The housing between a servo motor and its pump is a welded box, and this part forms its three closed sides. Measure from the shaft axis and from the middle of the housing's length.

Two end plates, 208 mm high, are welded inside. They reach 104 mm from the axis at the front and 102 mm at the back, with 14 mm radii on the front corners. Their outer faces are 175 mm apart and are ground after welding, so nothing else may reach those planes. The back is closed by a foot plate whose face is 102 mm from the axis.

An 80 mm coupling turns inside. Fitters inspect it from below, at mid-length, through a 52 mm round opening. A bought guard clips in there, with barbs that catch 6 mm behind its rim. The housing carries 115 N m and the weight of a 100 kg unit. 400 a year.

One bent U replaces three plates and the two long corner welds between them. It starts as wide flat bar in S235, which bends and welds readily, and is formed over a former.

The guard sets the wall at 6 mm, since its barbs catch there. Strength does not decide it: closed by the foot, the box has a torsional stress of only 115,000 / (2 × 214 × 209 × 6) = 0.2 N/mm².

Outside, the U is 220 mm high with 20 mm corners, so the inner radius is 14 mm and follows the end plates closely enough for fillet welds. The legs end flush at the foot's face, 102 mm behind the axis.

The wrap is 173 mm long. Each end therefore lies 1 mm behind its plate's face, and the grinding wheel meets only the plates. The 52 mm window is in the lower leg, straight under the shaft at mid-length.

The part in CadQuery (millimetres):

```python
"""Bell wrap."""

import cadquery as cq

BELL_L = 175
BELL = 220
BELL_R = 20
WRAP_WALL = 6
PLATE_PROUD = 1
WINDOW_D = 52
FOOT_Y = 102


def bell_block(inset):
    """The housing's cross-section, open toward the foot, over the wrap's length."""
    half = BELL / 2 - inset
    return (
        cq.Workplane("XY", origin=(-half, 0, 0))
        .box(
            FOOT_Y + half,
            2 * half,
            BELL_L - 2 * PLATE_PROUD,
            centered=(False, True, True),
        )
        .edges("|Z and <X")
        .fillet(BELL_R - inset)
    )


wrap = bell_block(0).cut(bell_block(WRAP_WALL))

# window under the coupling
window = (
    cq.Workplane("XZ", origin=(0, -BELL / 2, 0))
    .circle(WINDOW_D / 2)
    .extrude(-WRAP_WALL)
)

result = wrap.cut(window)
```
